The left arm of a toy drummer is a hollow shell of 0.2 mm sheet. This part closes its back, carries the drumstick and joins the arm to the shoulder pin. Datum: the shoulder axis, x forward, y up, in mm.

- Shoulder pin: 2.0 square, sides level and upright, with a 4.0 collar behind. Its end is riveted over the part to 3.2 wide.
- Shell rim: round, 14.5 wide at the shoulder and 13.0 at the elbow (13.5, −16.5); a claw 11.5 high at (28.5, −8); limbs 9.6 and 8.2 wide.
- Shell tabs: 2.0 wide at (−0.6, 7.1), (11.8, −22.7) and (19.2, −8.7), and 1.6 wide at (34.1, −8).
- Stick: a wire coil of 2.4 diameter at (30.5, −8), pointing squarely at the drum. Its wire end may lie inside the hand.
- The arm swings twice a second with about 1 N mm and mustn't droop.
- 30,000 a year.

The part has to be stiff enough for the stick yet thin enough for the shell's short tabs to fold behind it. I choose 0.4 mm DC01, pierced and blanked in one outline that follows the shell 0.1 mm outside its rim, so the back is closed. Four notches in the edge let the tabs through.

At the shoulder a square hole of 2.04 mm fits the 2.0 mm pin. The square stops the arm from drooping, and the pin's collar and riveted end clamp the sheet on both sides.

Sheet of 0.4 mm alone would hardly guide a stick. So a collar is drawn up 0.5 mm into the hand, which gives 0.9 mm of grip. Its bore is 2.34 mm, 0.06 mm tight on the coil, and the stick's wire end can lie across its rim as a lock against pulling out. Zinc plating protects the bare back.

The part in CadQuery (millimetres):

```python
"""Left arm plate."""

import cadquery as cq
from math import atan2, cos, degrees, dist, radians, sin

TIN = 0.2  # tinplate of the casing
TAB_W = 2.0
SLOT_PLAY = 0.15
ARM_PLATE = 0.4
SHOULDER_D, ELBOW, ELBOW_D, HAND, HAND_D = 14.5, (13.5, -16.5), 13.0, (28.5, -8.0), 11.5
UPPER_ARM_W, FOREARM_W, WAIST_R = 9.6, 8.2, 3.0
SHOULDER_TAB_WAY, ELBOW_TAB_WAY, FOREARM_TAB_AT, CLAW_TAB_W = 95, 255, 8.8, 1.6
CLAW_L, CLAW_GAP, CLAW_NOTCH, CLAW_R, CLAW_TIP_R = 7.0, 3.4, 1.3, 2.3, 1.5
STICK_AT, COLLAR_H = (HAND[0] + 2.0, HAND[1]), 0.5
STICK_D = 2.4
ARM_SQUARE = 2.0
TIGHT = 0.06


def polar(r, angle, about=(0, 0)):
    return about[0] + r * cos(radians(angle)), about[1] + r * sin(radians(angle))


def bearing(a, b):
    """The direction from a to b, in degrees."""
    return degrees(atan2(b[1] - a[1], b[0] - a[0]))


def disc(d, at, height):
    return cq.Workplane("XY").pushPoints([at]).circle(d / 2).extrude(height)


def strip(a, b, width, height):
    """A straight bar of the given width from a to b."""
    plane = cq.Plane(origin=(a[0], a[1], 0), xDir=(b[0] - a[0], b[1] - a[1], 0), normal=(0, 0, 1))
    return cq.Workplane(plane).rect(dist(a, b), width, centered=(False, True)).extrude(height)


def arm_claw(wall):
    r, gap, tip = HAND_D / 2 - wall, CLAW_GAP / 2 + wall, CLAW_L - wall
    half = [(-r, -r, r - 0.1), (tip, -r, CLAW_R - wall), (tip, -gap - 0.6, CLAW_TIP_R - wall), (tip - CLAW_NOTCH, -gap + 0.5, 0.5 + wall)]
    corners = half + [(x, -y, radius) for x, y, radius in half[::-1]]
    claw = cq.Workplane("XY").polyline([c[:2] for c in corners]).close().extrude(ARM_PLATE)
    for x, y, radius in corners:
        claw = claw.edges(cq.selectors.NearestToPointSelector((x, y, ARM_PLATE / 2))).fillet(radius)
    return claw.translate((HAND[0], HAND[1], 0))


def arm_limb(wall):
    """The waisted limb that joins shoulder, elbow and claw."""
    wide = 2 * WAIST_R
    return (
        disc(SHOULDER_D - 0.3 + wide, (0, 0), -1)
        .union(disc(ELBOW_D - 0.3 + wide, ELBOW, -1))
        .union(disc(HAND_D - 0.3 + wide, HAND, -1))
        .union(strip((0, 0), ELBOW, UPPER_ARM_W + wide, -1))
        .union(strip(ELBOW, HAND, FOREARM_W + wide, -1))
        .faces(">Z")
        .wires()
        .toPending()
        .offset2D(-WAIST_R - wall)
        .extrude(ARM_PLATE, combine=False)
    )


FOREARM_WAY = bearing(ELBOW, HAND)
ARM_TABS = [
    (polar((SHOULDER_D - TIN) / 2, SHOULDER_TAB_WAY), SHOULDER_TAB_WAY + 180, TAB_W),
    (polar((ELBOW_D - TIN) / 2, ELBOW_TAB_WAY, ELBOW), ELBOW_TAB_WAY - 180, TAB_W),
    (polar((FOREARM_W - TIN) / 2, FOREARM_WAY + 90, polar(FOREARM_TAB_AT, FOREARM_WAY, ELBOW)), FOREARM_WAY - 90, TAB_W),
    ((HAND[0] + CLAW_L - CLAW_NOTCH - TIN / 2, HAND[1]), 180, CLAW_TAB_W),
]

wall = -0.1
plate = (
    arm_limb(wall)
    .union(disc(SHOULDER_D - 2 * wall, (0, 0), ARM_PLATE))
    .union(disc(ELBOW_D - 2 * wall, ELBOW, ARM_PLATE))
    .union(arm_claw(wall))
)

for at, way, width in ARM_TABS:
    notch = strip(polar(-1, way, at), polar(TIN / 2 + SLOT_PLAY + 0.1, way, at), width + 0.4, ARM_PLATE)
    plate = plate.cut(notch)

plate = plate.cut(cq.Workplane("XY").rect(ARM_SQUARE + 0.04, ARM_SQUARE + 0.04).extrude(ARM_PLATE))

# a drawn collar grips the stick
plate = plate.union(disc(STICK_D - TIGHT + ARM_PLATE, STICK_AT, -COLLAR_H))
bore = disc(STICK_D - TIGHT, STICK_AT, ARM_PLATE + COLLAR_H).translate((0, 0, -COLLAR_H))

result = plate.cut(bore)
```
